Two bars of suction cups have to hang on a robot's flange at once, each pointing its own way. Design what joins them to the flange.

Origin: the flange face's centre, x forward, z up, y across. The flange follows ISO 9409-1-40-4-M6: four M6 threads on a 40 mm circle at 45 degrees, a 6 mm pin at z = -20, and a 50 mm spigot that stands 9 mm proud of its collar.

The long bar lies across y. The middle of its seat is at (12, 0, 65), facing 45 degrees up and forward, with M4 screws 24 mm apart along y and 12 across. The short bar seats on a slope that starts at (-6, 0, -30) and runs down and forward, two down for each one forward. It faces back, with M4 screws 12 mm down the slope at y = ±6. A small plate goes on the side y = -22, with M3 on a 22 mm square about x = 18, z = -11.5.

The long bar's pair of cups lets go at 22 N, the short bar's at 5.2 N. 400 a year.

The forces are small; the angles matter. One block milled from 6061 bar holds both slanted seats true to the flange, where a bent or bolted bracket would add errors.

The profile is cut through a 44 mm width, so both seats and the window come from the same side. The back has a 50 mm bore, 6 mm deep, which centres on the flange's spigot. As the bore is wider than the block, it opens at both sides and grips above and below. A reamed hole for the pin sets the turn.

The block is 35 mm deep ahead of the flange, so the M6 holes are counterbored from the front until 12 mm is left under the heads. Screws of 20 mm then reach 8 mm into the flange. A window below the long bar's seat takes out weight. The M4 threads are 7.5 mm deep, nearly two diameters, as aluminium wants.

CAD program (FreeCAD, mm):

```python
"""Tool bracket. The origin lies on the flange's axis, 93 mm behind its face; x is forward and z up."""

import math
import FreeCAD as App
import Part
from FreeCAD import Vector

FLANGE_X = 93
STOCK = 2  # a bore's cutter starts this much, and 1 mm more, outside its face
LEAD_IN = 0.5
PITCH = {3: 0.5, 4: 0.7, 5: 0.8, 6: 1, 8: 1.25, 10: 1.5}
CLEAR = {3: 3.4, 4: 4.5, 5: 5.5, 6: 6.6, 10: 11}
POINT = 0.3  # a drill's point, in diameters


def plane(origin, x_dir, normal):
    x_dir, normal = Vector(*x_dir), Vector(*normal)
    return App.Placement(Vector(*origin), App.Rotation(x_dir, normal.cross(x_dir), normal, "ZXY"))


def near(y, x=0, z=0):
    return plane((x, y, z), (1, 0, 0), (0, -1, 0))


def front(x, y=0, z=0):
    return plane((x, y, z), (0, 1, 0), (1, 0, 0))


def rear(x, y=0, z=0):
    return plane((x, y, z), (0, -1, 0), (-1, 0, 0))


def polar(r, angle):
    return r * math.cos(math.radians(angle)), r * math.sin(math.radians(angle))


def circle_of(pcd, count, start=0.5):
    return [polar(pcd / 2, (k + start) * 360 / count) for k in range(count)]


def corners(x, y):
    return [(x, y), (-x, y), (-x, -y), (x, -y)]


ISO_SPIGOT = 50
ISO_DEPTH = 6
ISO_PCD = 40
ISO_M = 6
ISO_PIN = 6
TOOL_Y, TOOL_X = 22, FLANGE_X - ISO_DEPTH
TOOL_OUTLINE = [(TOOL_X, -30), (98, -52), (120, -48), (128, -22), (128, 22), (117, 53), (93, 77), (83, 67), (TOOL_X, 42)]
TOOL_WINDOW = [(98, 21), (121, 21), (113, 41), (98, 52)]
LOW_BAR = plane((105, 0, 65), (0, -1, 0), (1, 0, 1))  # its z is the way the cups point
HIGH_BAR = plane((TOOL_X, 0, -30), (1, 0, -2), (-2, 0, -1))
LOW_BAR_SCREWS = corners(12, 6)
HIGH_BAR_SCREWS = [(12, -6), (12, 6)]
TOOL_PAD_AT = (111, -11.5)


def hole_shape(d, depth, kind="drill", head=None):
    """One hole as its tools leave it. Threads are plain, at the major diameter."""
    pilot, deep = d, depth
    if kind == "tap":
        pilot, deep = d - PITCH[d], depth + 2 * PITCH[d]
    elif kind == "ream":
        pilot, deep = d - 0.2, depth + 1
    steps = [(d, depth)]
    if head:
        steps.append(head)
    if deep > depth:
        steps.append((pilot, deep))
    down = Vector(0, 0, -1)
    point = Part.makeCone(pilot / 2, 0, POINT * pilot, Vector(0, 0, -deep), down)
    return point.multiFuse([Part.makeCylinder(w / 2, h, Vector(0, 0, 0), down) for w, h in steps]).removeSplitter()


def drill(part, *groups):
    for place, spots, *sizes in groups:
        shape = hole_shape(*sizes)
        for u, v in spots:
            spot = place * App.Placement(Vector(u, v, 0), App.Rotation())
            part = part.cut(shape.transformed(spot.toMatrix()))
    return part


def bore(part, place, d, depth):
    """A round seat with a lead-in."""
    seat = Part.makeCylinder(d / 2, depth + STOCK + 1, Vector(0, 0, -depth))
    lead_in = Part.makeCone(d / 2 - LEAD_IN, d / 2 + LEAD_IN, 2 * LEAD_IN, Vector(0, 0, -2 * LEAD_IN))
    for cutter in (seat, lead_in):
        part = part.cut(cutter.transformed(place.toMatrix()))
    return part


def outline(points, radii):
    """A face on the bracket's near side, each corner rounded to its radius."""
    points = [Vector(x, -TOOL_Y, z) for x, z in points]
    count = len(points)
    bends = []
    for i, (p, r) in enumerate(zip(points, radii)):
        a = (points[i - 1] - p).normalize()
        b = (points[(i + 1) % count] - p).normalize()
        half = a.getAngle(b) / 2
        setback = r / math.tan(half)
        middle = (a + b).normalize() * (r / math.sin(half) - r)
        bends.append((p + a * setback, p + middle, p + b * setback))
    edges = []
    for i, bend in enumerate(bends):
        if radii[i]:
            edges.append(Part.Arc(*bend).toShape())
        edges.append(Part.LineSegment(bend[2], bends[(i + 1) % count][0]).toShape())
    return Part.Face(Part.Wire(edges))


ISO_PIN_AT = (0, -ISO_PCD / 2)
TOOL_CORNER, TOOL_WINDOW_R, TOOL_HEAD_X = 3, 5.5, FLANGE_X + 12
TOOL_SEAT = (rear(TOOL_X), ISO_SPIGOT, FLANGE_X - TOOL_X)
TOOL_HOLES = (front(TOOL_OUTLINE[3][0]), circle_of(ISO_PCD, 4), CLEAR[ISO_M], TOOL_OUTLINE[3][0] - FLANGE_X + 1, "drill", (10.5, TOOL_OUTLINE[3][0] - TOOL_HEAD_X))
TOOL_PIN = (rear(FLANGE_X), [ISO_PIN_AT], ISO_PIN, 6, "ream")
TOOL_BAR_TAPS = [(place, screws, 4, 7.5, "tap") for place, screws in ((LOW_BAR, LOW_BAR_SCREWS), (HIGH_BAR, HIGH_BAR_SCREWS))]
TOOL_PAD_SPOTS = corners(11, 11)
TOOL_PAD_TAPS = (near(-TOOL_Y, *TOOL_PAD_AT), TOOL_PAD_SPOTS, 3, 6.5, "tap")

through = Vector(0, 2 * TOOL_Y, 0)
bracket = outline(TOOL_OUTLINE, [0] + 7 * [TOOL_CORNER] + [20]).extrude(through)
bracket = bracket.cut(outline(TOOL_WINDOW, 4 * [TOOL_WINDOW_R]).extrude(through))
bracket = bore(bracket, *TOOL_SEAT)
bracket = drill(bracket, TOOL_HOLES, TOOL_PIN, TOOL_PAD_TAPS, *TOOL_BAR_TAPS)

result = bracket.removeSplitter()
Part.show(result)
```
